Each arm of a six-arm drone is a 25 mm carbon tube, gripped at two places between a lower hub plate and a matching upper clamp half; this part is the lower half. Measured from the tube's axis, the plate's face lies 15 mm below, two M3 bolts pass vertically 16.5 mm to either side through both halves and the plate, and a 3 mm dowel stands straight below in a 3.2 mm plate hole. This part must hold that dowel firmly, since it locates the clamp and, at the inner place, reaches up into the tube. The tube presses down with up to 400 N. It works outdoors in light rain, and 240 are needed a year.

The tube's axis has to lie 15 mm above the plate, and the tube must be gripped without play. A plain block milled from 6061 does this: 40 mm across the tube, 10 mm along it, with a half-round seat of 25 mm. At 240 a year it pays to keep every hole straight and parallel.

Under the tube 2.5 mm of metal remains. It lies flat on the plate, so the 400 N only compresses it, at 400 / (25 x 10) = 1.6 MPa. The block stops 0.3 mm short of the tube's axis, so the bolts squeeze the tube before the halves can meet.

The 3.4 mm bolt holes leave 2.3 mm of wall to the seat and 1.8 mm to the ends. The dowel's hole is 2.98 mm, a press fit, so the pin stays in the clamp when the arm is lifted off. Tumbling removes the burrs, and anodising protects it from rain.

The part in OpenSCAD (millimetres):

```openscad
// Root clamp, drawn upside down: the tube's axis is at z = 0 and the face that lies on the plate is at z = 15.

$fn = 96;

TUBE_D = 25;
M3_CLEAR = 3.4;
PLATE_GAP = 30;
CLAMP_L = 40;
CLAMP_W = 10;
CLAMP_BOLT_Y = 16.5;
CLAMP_SLIT = 0.6;
CLAMP_CHAMFER = 0.4;
DOWEL_SEAT_D = 2.98;
eps = 0.01;

// Rectangle centred on x and standing on y = 0, with its corners chamfered by c.
module chamfered_rect(length, height, c) {
    hull() {
        translate([-length / 2, c]) square([length, height - 2 * c]);
        translate([-length / 2 + c, 0]) square([length - 2 * c, height]);
    }
}

// Half a split clamp: the tube lies along y on the origin, and the back is at z = height.
module saddle(length, width, height, bore, bolt_at, hole) {
    difference() {
        rotate([90, 0, 0])
            linear_extrude(width, center = true)
                difference() {
                    translate([0, CLAMP_SLIT / 2])
                        chamfered_rect(length, height - CLAMP_SLIT / 2, CLAMP_CHAMFER);
                    circle(d = bore);
                }
        for (x = [-bolt_at, bolt_at])
            translate([x, 0, 0]) cylinder(d = hole, h = height + eps);
    }
}

difference() {
    saddle(CLAMP_L, CLAMP_W, PLATE_GAP / 2, TUBE_D, CLAMP_BOLT_Y, M3_CLEAR);
    cylinder(d = DOWEL_SEAT_D, h = PLATE_GAP / 2 + eps);
}
```
